After a motor change, a robot's base joint is set to zero with a gauge that plugs into two small holes, one in the turning column and one in the fixed base. The base is a casting, and its hole sits in a separate piece screwed to the rim. 60 a year.

Datum: the joint's axis, the front direction, and the rim's lower edge.

- The rim is a cylinder of radius 212, 24 high. The column turns above it, from 29 up.
- M5 threads run radially into the rim at 9.5 up, 36° to one side of the front and 20° to the other. They pass through its wall, which is 10 thick. A stop ring slides 0.4 behind the wall, so no screw or pin may stand out inside.
- The gauge hole is 4 wide and 5 deep, radial, exactly at the front and 9.5 up. Its face is 235 from the axis.
- The gauge needs a flat face at least 40 wide.
- Workshop dust and spatter; hand loads only.

Seen from above, everything about this piece is a flat profile: an arc that fits the rim and a tab that carries the gauge. So I cut it by laser from 15 mm aluminium plate, and only the holes are drilled, from its outer face.

The arc runs from radius 212 to 222 and extends 8° past each screw, about 30 mm of metal. It is 15 high, inside the rim's 24. A 5.5 hole leaves 4.7 above and below. On a radius of 222 an M5 head bears almost flat, so no spot faces are needed.

The tab is 44 wide and stands 13 out from the arc, which puts its flat face at 235. The gauge hole is reamed at mid-height.

Two screws far apart hold the arc to the rim along its length. Aluminium is stiff enough for a hand-held gauge, and takes powder paint.

The screws alone don't fix the piece round the rim. An M5 screw has 0.25 of play each way in a 5.5 hole, which at radius 212 is 0.07°, or over 2 mm at 2 m from the axis. With nothing else, the gauge hole wouldn't be held exactly at the front, and a knock could shift the zero. So a 4 mm dowel goes through the arc at mid-height, 20° from the front on the side of the farther screw. At assembly the gauge hole is set to the front and the screws are tightened; then the dowel's hole is drilled and reamed through the arc and 5 deep into the rim, and a 4 x 14 dowel is driven in flush. It reaches 4 into the 10 of the wall, so nothing stands out inside. I ask the base's designer to allow this hole in the rim, 4 wide and 5 deep.

CAD program (CadQuery, mm):

```python
"""Zero segment."""

import math
import cadquery as cq

CLEAR = {3: 3.4, 4: 4.5, 5: 5.5, 6: 6.6, 8: 9, 10: 11, 12: 13.5, 16: 17.5}
GAUGE = (4, 5)
RIM_RADIUS = 212
SEGMENT_THICK, SEGMENT_WIDTH, SEGMENT_ARC, SEGMENT_TAB = 15, 10, (-44, 28), (44, 13)  # zero mark segment on the rim
SEGMENT_DOWEL = (4, -20)  # fixes the segment round the rim: diameter, and angle from the front


def sector(inner, outer, start, end, height):
    """The part of a ring between two radii and two angles from the front."""
    def at(r, angle):
        a = math.radians(angle - 90)
        return r * math.cos(a), r * math.sin(a)

    middle = (start + end) / 2
    return (
        cq.Workplane("XY")
        .moveTo(*at(inner, start))
        .lineTo(*at(outer, start))
        .threePointArc(at(outer, middle), at(outer, end))
        .lineTo(*at(inner, end))
        .threePointArc(at(inner, middle), at(inner, start))
        .close()
        .extrude(height)
    )


def radial_hole(radius, angle, d, depth):
    """A drill at mid-thickness, from the given radius in towards the axis."""
    return (
        cq.Workplane("XZ", origin=(0, -radius, SEGMENT_THICK / 2))
        .circle(d / 2)
        .extrude(-depth)
        .rotate((0, 0, 0), (0, 0, 1), angle)
    )


def make_zero_segment():
    """Carries the base joint's gauge hole, at the front of the rim. The joint's axis is z and the front is -y; z = 0 is the segment's underside, 2 above the rim's lower edge."""
    outer, (width, reach) = RIM_RADIUS + SEGMENT_WIDTH, SEGMENT_TAB
    segment = sector(RIM_RADIUS, outer, *SEGMENT_ARC, SEGMENT_THICK)
    tab = (
        cq.Workplane("XY", origin=(0, -outer - reach, 0))
        .box(width, reach + 5, SEGMENT_THICK, centered=(True, False, False))
    )
    segment = segment.union(tab)
    for angle in (SEGMENT_ARC[0] + 8, SEGMENT_ARC[1] - 8):
        segment = segment.cut(radial_hole(outer + 1, angle, CLEAR[5], SEGMENT_WIDTH + 2))
    segment = segment.cut(radial_hole(outer + reach + 2, 0, GAUGE[0], GAUGE[1] + 2))
    # drilled and reamed at assembly, together with the rim
    return segment.cut(radial_hole(outer + 1, SEGMENT_DOWEL[1], SEGMENT_DOWEL[0], SEGMENT_WIDTH + 2))


result = make_zero_segment()
```
